A fan on the alternator's shaft sucks 0.5 m³/s forward through the machine and throws it out sideways. Without a wall between the two sides, the air would circle back into the fan. That wall is your part.

Dimensions run from the flywheel housing's face along the shaft. The fan is 396 mm across, turns at 1,500 rpm, and its blades end at 128 mm; they span diameters 226 to 384. Air comes from behind. The fan's hub is 106 mm across.

The wall is held at its rim. Around it is a cast adaptor, about 414 mm in bore, whose spigot ends at 171 mm inside a 436 mm recess in the frame. The recess's shoulder, which has a 410 mm throat, will be cut to suit your rim. The stator's end turns begin at 195 mm.

The rotor, 277 mm across, is threaded in from the front after this part is in place. Plan for 300 a year, in damp air.

The wall must stand close to the blades, but its seat lies some 40 mm further back. So it is a shallow hat: a flat disc near the fan, a cylinder leading back, and a rim turned outward. All of it is round, which suits spinning from 1.52 mm DC01 over one simple former. A pair of press tools wouldn't pay at 300 a year. Bare DC01 would rust in damp air, so the hat is painted all over after spinning. At about 0.06 mm on each face, the paint makes the rim 1.52 + 2 × 0.06 = 1.64 mm thick. The frame's designer is asked to cut the recess's shoulder to suit, at 171 + 1.64 = 172.64 mm. The model gives the sheet's sizes before painting.

The disc's face is at 132 mm, 4 mm behind the blades. That is close enough to hold back most of the leakage without a risk of rubbing.

The eye is 292 mm. The rotor has to pass through it, and 277 mm leaves 7.5 mm all round. The disc still covers the outer part of the blades, where the pressure is highest. Round the hub the air moves at 0.5 / (0.0670 - 0.0088) = 8.6 m/s.

The cylinder is 408 mm across, 3 mm clear of the casting. The rim, 435 mm, drops into the recess and is nipped by the spigot, so it needs no screws that could come loose beside a fan.

The model, in CadQuery:

```python
"""Air baffle. Covers the fan's blades and parts its discharge from its eye. The adaptor's spigot nips its rim in the frame's recess."""

import cadquery as cq

BEND_R = 2  # inside bend radius
ADAPTOR_L = 165
RING_BORE = 436
BLADE_END = 128
AIR_BAFFLE_X = BLADE_END + 4
AIR_BAFFLE_T = 1.52  # the sheet; paint all over adds about 0.06 on each face
AIR_BAFFLE_EYE = 292
AIR_BAFFLE_D = 408
SPIGOT_L = 6

outer_r = BEND_R + AIR_BAFFLE_T
rim_x = ADAPTOR_L + SPIGOT_L
rim_r = RING_BORE / 2 - 0.5
wall_r = AIR_BAFFLE_D / 2

# Section of the spun sheet, revolved about the shaft
baffle = (
    cq.Workplane("XY")
    .moveTo(AIR_BAFFLE_X, AIR_BAFFLE_EYE / 2)
    .lineTo(AIR_BAFFLE_X, wall_r - outer_r)
    .tangentArcPoint((AIR_BAFFLE_X + outer_r, wall_r), relative=False)
    .lineTo(rim_x - BEND_R, wall_r)
    .tangentArcPoint((rim_x, wall_r + BEND_R), relative=False)
    .lineTo(rim_x, rim_r)
    .lineTo(rim_x + AIR_BAFFLE_T, rim_r)
    .lineTo(rim_x + AIR_BAFFLE_T, wall_r + BEND_R)
    .tangentArcPoint((rim_x - BEND_R, wall_r - AIR_BAFFLE_T), relative=False)
    .lineTo(AIR_BAFFLE_X + outer_r, wall_r - AIR_BAFFLE_T)
    .tangentArcPoint((AIR_BAFFLE_X + AIR_BAFFLE_T, wall_r - outer_r), relative=False)
    .lineTo(AIR_BAFFLE_X + AIR_BAFFLE_T, AIR_BAFFLE_EYE / 2)
    .close()
    .revolve(360, (0, 0, 0), (1, 0, 0))
)

result = baffle
```
